- Fixed restriction in one air line of a miniature gripper. It slows a 12 mm piston in both directions, since there are no buffers at the ends.
- Target: 5.66 mm of stroke in under 30 ms at 6 bar, arriving at no more than about 0.5 m/s.
- Seat: a blind 2 mm hole in hard-anodised aluminium, 2 mm deep, about 0.03 mm tighter after coating. A 1 mm passage leads on from its floor.
- Way in: through an M3 port with a 2.5 mm core hole, pushed straight to the floor.
- It must stay put against 8 bar from either side, and no air may pass round it.
- Need: 10,000 a year, never adjusted or removed.

A plug this small needs no thread if it holds by its own squeeze. I turn it from acetal rod, 2.06 mm across and 2 mm long. With the coating it is 0.09 mm too large for its seat, about 4.5%. Acetal takes that and seals all round, where a metal plug would strain the seat or need a much finer fit.

At 8 bar the air pushes on it with 0.8 × 3.1 = 2.5 N, which the press has to hold.

The hole is drilled 0.5 mm right through. The squeeze closes it to about 0.45 mm, and that is the size that meters the air. I estimate about 20 ms a stroke with it, to be tested. A 0.3 mm chamfer on the leading end starts it in the seat, and the seat's floor stops it.

The model, in OpenSCAD:

```openscad
// Throttle. Origin: the face that stops on the floor of its seat.

$fn = 96;

EDGE = 0.3;  // edge radii and lead-ins
THROTTLE_BORE = 0.5;  // the bore closes to about 0.45 when it is pressed in
THROTTLE_L = 2;
THROTTLE_SEAT_D = 2;
THROTTLE_PRESS = 0.06;  // the anodic layer adds 0.03 to this press
eps = 0.01;

module throttle() {
    r = (THROTTLE_SEAT_D + THROTTLE_PRESS) / 2;
    difference() {
        union() {
            cylinder(r1 = r - EDGE, r2 = r, h = EDGE);
            translate([0, 0, EDGE])
                cylinder(r = r, h = THROTTLE_L - EDGE);
        }
        translate([0, 0, -eps])
            cylinder(d = THROTTLE_BORE, h = THROTTLE_L + 2 * eps);
    }
}

throttle();
```
